- Rotating top of a drone's outrunner motor. It carries the magnets' steel ring and the propeller.
- Datum: propeller face, on the motor axis; depths go into the motor.
- Propeller hub: two M3 screws on a 15 mm circle.
- Shaft: 6 mm, with a head 8 across and 1.3 high that must lie below the face.
- Upper bearing: its inner ring, 6 x 8.9, starts at depth 8 and must take thrust from this part.
- Steel ring: 48.4 outside, 45.4 inside, starting at depth 8.5. The magnets glued in it start at depth 9.9 and run 0.3 mm from the stator.
- Keep clear: windings from depth 7.6, out to 19.2 mm in radius; stator's hub, 18 across, from depth 8.
- Loads: 34 N of thrust in either direction, 0.6 N m, up to 7,000 rpm.
- Outside diameter: at most 50 mm.
- Outdoors; 800 a year.

With an air gap of 0.3 mm, the steel ring must run true to the shaft. I therefore turn the ring's spigot, the rim and the shaft's bore in one chucking, from 6061-T6 bar. The hollow is milled afterwards.

The spigot is 45.36 mm across and 1.4 mm long and centres the ring for gluing. The bore is 5.98 mm, a press fit on the shaft. Thrust away from the motor is taken by the shaft's head in its recess. Thrust toward it goes through an 8.4 mm nose that reaches the bearing's inner ring without touching the outer one.

Torque goes from ring to bell to propeller without passing the shaft. On two screws 15 mm apart, 0.6 N m is 40 N each. They hold by 5 mm of thread in a pad 6 mm thick. Around the pad the roof is hollowed to depth 4.5, which clears the windings by 3.1 mm, and the outside slopes off over the last 3 mm of height.

CAD program (FreeCAD, mm):

```python
"""Motor bell.

z runs from the motor's mounting face toward the propeller; the propeller face, the brief's datum, is at z = 31.
"""

import math

import FreeCAD as App
import Part
from FreeCAD import Vector

RUN = 0.04  # clearance of the spigot in the steel ring, taken off the spigot's diameter
PRESS = 0.02  # interference of a press fit
LEAD = 0.3  # lead-in chamfer
MOTOR_D, MOTOR_H, CONE_H = 49, 31, 3
BEARING_W = 5
SHAFT_D = 6
BEARING_Z = (3, 18)
HUB_TOP = BEARING_Z[1] + BEARING_W
RING_BORE = 45.4
RING_Z = 9.1
RING_H = 13.4
BELL_Z, BELL_SPIGOT, BELL_BORE, BELL_FACE_D = RING_Z + RING_H, 1.4, 43, 26
BELL_ROOF, BELL_PAD, BELL_PAD_D, BELL_NOSE_D = 26.5, 25, 20.4, 8.4
BELL_GROOVES, GROOVE_W, GROOVE_DEPTH = (23.6, 25.7), 0.7, 0.5
SHAFT_HEAD_D = 8
SHAFT_HEAD_H = 1.5
PROP_PCD = 15


def polar(r, angle, centre=(0, 0)):
    return centre[0] + r * math.cos(math.radians(angle)), centre[1] + r * math.sin(math.radians(angle))


def drilled(d, depth, top):
    """The cutter of a flat-ended hole, down from the point top."""
    return Part.makeCylinder(d / 2, depth, top - Vector(0, 0, depth))


def turned(profile):
    """A solid of revolution about z, from (radius, z) corners."""
    points = [Vector(x, 0, z) for x, z in profile]
    face = Part.Face(Part.makePolygon(points + points[:1]))
    return face.revolve(Vector(0, 0, 0), Vector(0, 0, 1), 360)


def ring(outside, bore, height):
    return Part.makeCylinder(outside / 2, height).cut(Part.makeCylinder(bore / 2, height))


def bolt_circle(pcd, count, start=0):
    return [polar(pcd / 2, start + 360 * k / count) for k in range(count)]


PROP_HOLES = bolt_circle(PROP_PCD, 2)

r, bore, spigot, low = MOTOR_D / 2, (SHAFT_D - PRESS) / 2, (RING_BORE - RUN) / 2, BELL_Z - BELL_SPIGOT
bell = turned([(bore, HUB_TOP), (BELL_NOSE_D / 2, HUB_TOP), (BELL_NOSE_D / 2, BELL_PAD), (BELL_PAD_D / 2, BELL_PAD), (BELL_PAD_D / 2, BELL_ROOF),
               (BELL_BORE / 2, BELL_ROOF), (BELL_BORE / 2, low), (spigot - LEAD, low), (spigot, low + LEAD), (spigot, BELL_Z), (r, BELL_Z),
               (r, MOTOR_H - CONE_H), (BELL_FACE_D / 2, MOTOR_H), (bore, MOTOR_H)])
for z in BELL_GROOVES:
    bell = bell.cut(ring(MOTOR_D, MOTOR_D - 2 * GROOVE_DEPTH, GROOVE_W).translated(Vector(0, 0, z)))
bell = bell.cut(drilled(SHAFT_HEAD_D + 0.3, SHAFT_HEAD_H, Vector(0, 0, MOTOR_H)))
for x, y in PROP_HOLES:
    bell = bell.cut(drilled(3, MOTOR_H - BELL_PAD, Vector(x, y, MOTOR_H)))

result = bell.removeSplitter()
Part.show(result)
```
